Each gearmotor of the motion platform stands on a foot built up in layers. Please design the top layer; those below will follow your outline.

Measure x along the module from its middle and y from its centreline. The gearbox is held by four M14 bolts at x 590 and 740, y ±84. Four M16 floor anchors pass through at (856, ±122) and (504, ±143).

A crank swings past one long side, on the left for half of the feet and on the right for the rest. Between x 580 and 800 its parts come as near as y 126, and as low as 17 mm above the floor, so the foot must stay inside that.

The crank's rod pushes or pulls with up to 23 kN, 267 mm off the centreline. Dry indoor floor; 240 a year.

The rod's 23 kN at 267 mm tips the gearbox with about 6 kNm, so the anchors want to stand wide, while the crank wants the middle narrow. The plate therefore has a waist of ±110 mm, 16 mm clear of the crank's parts, and spreads at both ends into ears round the anchors. It is symmetrical about the centreline, so one plate serves both hands.

I cut it by laser from 10 mm S235, which welds well to the layers below. Anchor holes are 18 mm for M16 and bolt holes 15.5 mm for M14. Large radii, 40 mm at the waist, lead the force from the bolts into the ears without a sharp corner. The 170 × 100 mm window lies between the bolts and takes out 1.3 kg.

CAD program (CadQuery, mm):

```python
"""Foot top."""

import math
import cadquery as cq

CLEAR = {4: 4.5, 5: 5.5, 6: 6.6, 8: 9, 10: 11, 12: 13.5, 14: 15.5, 16: 17.5, 20: 22}
PAD_T = 8
SOLE_T = 10
CORE_T = 8
CORE_Z = PAD_T + SOLE_T
FOOT_RIM = [(854, 0, 330), (866, 84, 60), (890, 114, 18), (853, 158, 18), (812, 110, 40), (545, 110, 40), (513, 167, 20), (462, 148, 20), (500, 80, 80), (522, 0, 160)]
ANCHORS = [(856, 122), (504, 143)]  # M16 floor anchors
FOOT_WINDOW = (665, 170, 100)  # middle, length, width
BOX_BOLT_Y = 84
FOOT_BOLTS = [(x, y) for x in (590, 740) for y in (-BOX_BOLT_Y, BOX_BOLT_Y)]


def outline(wp, points):
    """Draws a polygon on the workplane; a point (x, y, r) is a corner rounded by r."""
    corners = [cq.Vector(x, y) for x, y, _ in points]
    for k, corner in enumerate(corners):
        r = points[k][2]
        back, on = ((corners[(k + step) % len(corners)] - corner).normalized() for step in (-1, 1))
        half = back.getAngle(on) / 2
        reach, bulge = r / math.tan(half), r / math.sin(half) - r
        start = corner + back * reach
        middle = corner + (back + on).normalized() * bulge
        end = corner + on * reach
        wp = wp.lineTo(start.x, start.y) if k else wp.moveTo(start.x, start.y)
        wp = wp.threePointArc((middle.x, middle.y), (end.x, end.y))
    return wp.close()


top = (
    outline(
        cq.Workplane("XY", origin=(0, 0, CORE_Z + CORE_T)),
        [*FOOT_RIM, *((x, -y, r) for x, y, r in reversed(FOOT_RIM) if y)],
    )
    .pushPoints([(x, side * y) for x, y in ANCHORS for side in (-1, 1)])
    .circle(18 / 2)
    .pushPoints(FOOT_BOLTS)
    .circle(CLEAR[14] / 2)
    .extrude(SOLE_T)
)

window = (
    cq.Workplane("XY", origin=(FOOT_WINDOW[0], 0, CORE_Z + CORE_T))
    .rect(*FOOT_WINDOW[1:])
    .extrude(SOLE_T)
    .edges("|Z")
    .fillet(20)
)

result = top.cut(window)
```
